The cover half of a toy gearbox is needed 500,000 times a year, indoors. From the axle's centre in the split plane, 1.7 mm pegs stand 8.6 mm ahead and to each side, and 23.7 mm behind, 9.2 mm to each side; 1.7 mm tapping screws arrive 23.1 mm behind, 12 mm apart, reaching 8.1 mm in, and a 2 mm pin 12 mm behind ends at 8.5 mm, its top gear at 7.2 mm. A journal, 5.5 mm at the face 9.4 mm out, widens inward by 1° a side and takes 49 N, its collar ending at 6 mm inside a 13.5 mm dish; the 20 × 15 mm motor with its 6 mm nose starts 25.7 mm behind, the body is 22.5 mm wide from 11.2 mm ahead, with M3 holes at 20.6 mm, 17.5 mm apart, and a strap with 5.6 mm windows hooks on at 31.4 mm.

Two screws must cut their own threads here, and ABS is tough enough for that. Each 1.25 mm pilot is 5.5 mm deep and then opens to 1.9 mm through the face, so mould pins can meet in it from both sides.

The shaft's bearing is the tight spot. Its 8.2 mm boss reaches into the gear's dish and stops 0.1 mm above the collar. This gives 3.1 mm of bearing, and 49 N over 5.5 × 3.1 mm is 2.9 MPa on average.

The gear pin is only steadied, in a 2.02 mm blind hole, so the cover slips over it without force. The peg holes are 1.8 mm, with lead-ins. Two ribs press on the motor's flat, and a window under the strap's hook saves a slide. Injection moulding forms all of this in one shot.

The part in CadQuery (millimetres):

```python
"""Housing cover. It goes on the pegs, and the screws cut their threads in it. From the axle's centre, x runs back to the motor and z out from the split plane."""

import math
import cadquery as cq

DRAFT, PIN_DRAFT = 1, 0.6  # walls and journals; holes and ribs
CASE_LENGTH, CASE_WIDTH, CASE_THICK = 36.8, 22.5, 18.8
NOSE, NOSE_RADIUS, CASE_EDGE = 11.2, 4.5, 0.5
CASE_END, CASE_FACE = CASE_LENGTH - NOSE, CASE_THICK / 2
SIDE_WALL, FACE_WALL = 1.2, 1.4
FLOOR = CASE_FACE - FACE_WALL
NECK_D, NECK_FLATS, NECK_LENGTH = 22.3, 18, 11.5
NECK_EDGE = 0.4
CRADLE_PLAY, NOSE_PLAY = 0.2, 0.04  # round the 130 frame's can, and its nose
CLAMP_RIB_D, CLAMP_RIB_PITCH, CLAMP_BITE = 1, 9, 0.04  # two ribs in each half press on the can's flats, which sets the depth of the first mesh
MOUNT_X, MOUNT_PITCH, MOUNT_HOLE, MOUNT_BOSS = 20.6, 17.5, 3, 5.1  # TT gear motor pattern, for two M3 screws
SCREW_X, SCREW_PITCH, SCREW_BOSS = 23.1, 12, 4.1
SCREW_CLEAR = 1.9
SCREW_PILOT = 1.25
PILOT_DEPTH = 5.5
NOSE_PEG, REAR_PEG = (-8.6, 8.6), (23.7, 9.2)
PEG_HEIGHT = 2.5
PEG_HOLE = 1.8
PEG_BOSS = 3.9
HOOK_X, HOOK_WIDTH, HOOK_POST, HOOK_LIP, HOOK_GAP, HOOK_HEIGHT = 31.4, 5, 1.3, 0.8, 1.3, 2.3
HOOK_WINDOW = (1.8, 5.4)
LEAD_IN, SMALL_LEAD_IN, ROOT_RADIUS = 0.3, 0.2, 0.3
MOUNTS = [(MOUNT_X, side * MOUNT_PITCH / 2) for side in (1, -1)]
SCREWS = [(SCREW_X, side * SCREW_PITCH / 2) for side in (1, -1)]
NOSE_PEGS, REAR_PEGS = ([(x, y), (x, -y)] for x, y in (NOSE_PEG, REAR_PEG))
MODULE = 0.5
PINION_TEETH, WHEEL_TEETH = 11, 37  # a pair that meshes between gear pin and axle, and so sets their distance
CENTRES = MODULE * (PINION_TEETH + WHEEL_TEETH) / 2
RUN_PLAY = 0.1
END_PLAY = 0.1  # at each thrust face
PIN_LENGTH = 18
PIN_FOOT = -9.5
PIN_FLOAT = 0.2
PIN_HUB_D = 4
PIN_GUIDE_D = 2.02
SECOND_TOP = 4.5
SECOND_HUB_D = 8.2
THIRD_TOP = 7.2
OUTPUT_FOOT = SECOND_TOP + 2 * END_PLAY
OUTPUT_WEB = 1.2
COLLAR_TOP = OUTPUT_FOOT + OUTPUT_WEB + END_PLAY
JOURNAL_D = 5.5  # at the case's faces
MOTOR_X = 25.7
MOTOR_D = 20
MOTOR_FLATS = 15
CAN_EDGE = 1
MOTOR_NOSE_D = 6


def tan(degrees):
    return math.tan(math.radians(degrees))


def at(places, body):
    """Copies of a body, one at each place."""
    return cq.Workplane().pushPoints(places).eachpoint(lambda loc: body.val().moved(loc))


def post(diameter, foot, top, draft=0):
    """A round on the z axis, with its diameter at foot, which narrows toward top."""
    r = diameter / 2
    top_r = r - abs(top - foot) * tan(draft)
    return (
        cq.Workplane("XZ")
        .polyline([(0, foot), (r, foot), (top_r, top), (0, top)])
        .close()
        .revolve(360, (0, 0), (0, 1))
    )


def hub(diameter, root, end):
    """A drafted boss on the z axis with its diameter at end, which blends into the face at root."""
    way = math.copysign(1, end - root)
    root_r = diameter / 2 + (abs(end - root) - ROOT_RADIUS) * tan(DRAFT)
    mid = ROOT_RADIUS * (1 - math.sqrt(0.5))
    return (
        cq.Workplane("XZ")
        .moveTo(root_r + ROOT_RADIUS, root)
        .threePointArc((root_r + mid, root + way * mid), (root_r, root + way * ROOT_RADIUS))
        .lineTo(diameter / 2, end)
        .lineTo(0, end)
        .lineTo(0, root)
        .close()
        .revolve(360, (0, 0), (0, 1))
    )


def bore(diameter, foot, top, lead=LEAD_IN, draft=0):
    """The room of a hole on the z axis: it has its diameter at top, and widens toward a lead-in at foot."""
    r, step = diameter / 2, math.copysign(lead, top - foot)
    mouth = r + abs(top - foot - step) * tan(draft)
    return (
        cq.Workplane("XZ")
        .polyline([(0, foot), (mouth + lead, foot), (mouth, foot + step), (r, top), (0, top)])
        .close()
        .revolve(360, (0, 0), (0, 1))
    )


def axle_bearing(boss):
    """The room of the output shaft's bearing, from a boss's end out to the face; it follows the shaft's draft."""
    return bore(JOURNAL_D + RUN_PLAY, boss, CASE_FACE, SMALL_LEAD_IN, DRAFT)


def case_outline(inset=0):
    return (
        cq.Sketch()
        .push([(CASE_LENGTH / 2 - NOSE, 0)])
        .rect(CASE_LENGTH - 2 * inset, CASE_WIDTH - 2 * inset)
        .reset()
        .vertices("<X")
        .fillet(NOSE_RADIUS - inset)
        .reset()
    )


def half_barrel(diameter, flats, start, end, draft):
    """Half of a flat-sided barrel along x, flat uppermost; its end faces lean by the draft."""
    block = (
        cq.Workplane(origin=((start + end) / 2, 0, 0))
        .rect(end - start, 2 * diameter)
        .extrude(flats / 2, taper=draft)
    )
    return (
        cq.Workplane("YZ", origin=(start - 1, 0, 0))
        .circle(diameter / 2)
        .extrude(end - start + 2)
        .intersect(block)
    )


def gear_room():
    """The room for the gears in one half, round the corner bosses."""
    plan = case_outline(SIDE_WALL)
    for places, diameter in ((MOUNTS, MOUNT_BOSS), (SCREWS, SCREW_BOSS), (NOSE_PEGS, PEG_BOSS)):
        plan = plan.push(places).circle(diameter / 2, mode="s").reset()
    outline = plan.faces("<X").val().outerWire()  # leaves out the scraps behind the bosses
    return (
        cq.Workplane()
        .newObject([outline])
        .toPending()
        .offset2D(-2 * ROOT_RADIUS)  # in and out again rounds the corners
        .offset2D(2 * ROOT_RADIUS)
        .extrude(FLOOR, taper=DRAFT)
        .faces(">Z")
        .edges()
        .fillet(ROOT_RADIUS)
    )


def housing_shell():
    """What both halves share: tray, bulkhead, motor cradle, mounting holes and strap hook."""
    neck_face, neck_end, bulkhead = NECK_FLATS / 2, CASE_END + NECK_LENGTH, MOTOR_X - (MOTOR_FLATS / 2 - CAN_EDGE) * tan(DRAFT)
    rear_corners = cq.selectors.BoxSelector(
        (CASE_END - 1, -CASE_WIDTH, 1), (CASE_END + 1, CASE_WIDTH, CASE_FACE - 1)
    )
    shell = (
        cq.Workplane()
        .placeSketch(case_outline())
        .extrude(CASE_FACE, taper=DRAFT)
        .edges(rear_corners)
        .fillet(CASE_EDGE + 0.1)
        .faces(">Z")
        .edges()
        .fillet(CASE_EDGE)
        .union(half_barrel(NECK_D, NECK_FLATS, CASE_END - SIDE_WALL, neck_end, DRAFT))
        .faces(">X")
        .edges("not <Z")
        .fillet(NECK_EDGE)
        .cut(gear_room())
        .cut(half_barrel(MOTOR_D + CRADLE_PLAY, MOTOR_FLATS + CRADLE_PLAY, bulkhead, CASE_END + 2 * NECK_LENGTH, DRAFT))
    )
    # seat of the motor's nose
    seat = (
        cq.Workplane("YZ", origin=(CASE_END + 1, 0, 0))
        .circle((MOTOR_NOSE_D + NOSE_PLAY) / 2)
        .extrude(-SIDE_WALL - 1.5)
    )
    # the ribs that clamp the can
    ribs = (
        cq.Workplane("YZ", origin=(MOTOR_X + CAN_EDGE, 0, (MOTOR_FLATS + CLAMP_RIB_D) / 2 - CLAMP_BITE))
        .pushPoints([(-CLAMP_RIB_PITCH / 2, 0), (CLAMP_RIB_PITCH / 2, 0)])
        .circle(CLAMP_RIB_D / 2)
        .extrude(neck_end - MOTOR_X - 2 * CAN_EDGE)
    )
    shell = shell.cut(seat).union(ribs).cut(at(MOUNTS, post(MOUNT_HOLE, CASE_FACE, 0, -PIN_DRAFT)))
    # The hook's lip points to the nose; a window under it lets the core form it.
    lip_x, back_x, top = HOOK_X - HOOK_LIP, HOOK_X + HOOK_POST, neck_face + HOOK_HEIGHT
    hook = (
        cq.Workplane("XZ")
        .polyline([
            (HOOK_X, neck_face), (back_x, neck_face), (back_x, top), (lip_x, top),
            (lip_x, neck_face + HOOK_GAP), (HOOK_X, neck_face + HOOK_GAP),
        ])
        .close()
        .extrude(HOOK_WIDTH / 2, both=True)
        .edges("|Y and >Z")
        .fillet(CASE_EDGE)
    )
    window = (
        cq.Workplane(origin=(HOOK_X - HOOK_WINDOW[0] / 2, 0, 0))
        .box(*HOOK_WINDOW, neck_face, centered=(True, True, False))
    )
    return shell.union(hook).cut(window)


pin_boss, shaft_boss = THIRD_TOP + END_PLAY, COLLAR_TOP + END_PLAY
pin_guide = bore(PIN_GUIDE_D, pin_boss, PIN_FOOT + PIN_LENGTH + PIN_FLOAT, SMALL_LEAD_IN)
peg_hole = bore(PEG_HOLE, 0, 2 * PEG_HEIGHT, SMALL_LEAD_IN, PIN_DRAFT)
cover = (
    housing_shell()
    .union(hub(SECOND_HUB_D, FLOOR, shaft_boss))
    .cut(axle_bearing(shaft_boss))
    .union(hub(PIN_HUB_D, FLOOR, pin_boss).translate((CENTRES, 0, 0)))
    .cut(pin_guide.translate((CENTRES, 0, 0)))
    .cut(at(SCREWS, bore(SCREW_PILOT, 0, PILOT_DEPTH, draft=PIN_DRAFT)))
    .cut(at(SCREWS, post(SCREW_CLEAR, PILOT_DEPTH, CASE_FACE, -PIN_DRAFT)))
    .cut(at(NOSE_PEGS, peg_hole))
    .cut(at(REAR_PEGS, peg_hole))
    .cut(at(REAR_PEGS, post(PEG_HOLE, 2 * PEG_HEIGHT, CASE_FACE, -PIN_DRAFT)))
)

result = cover
```
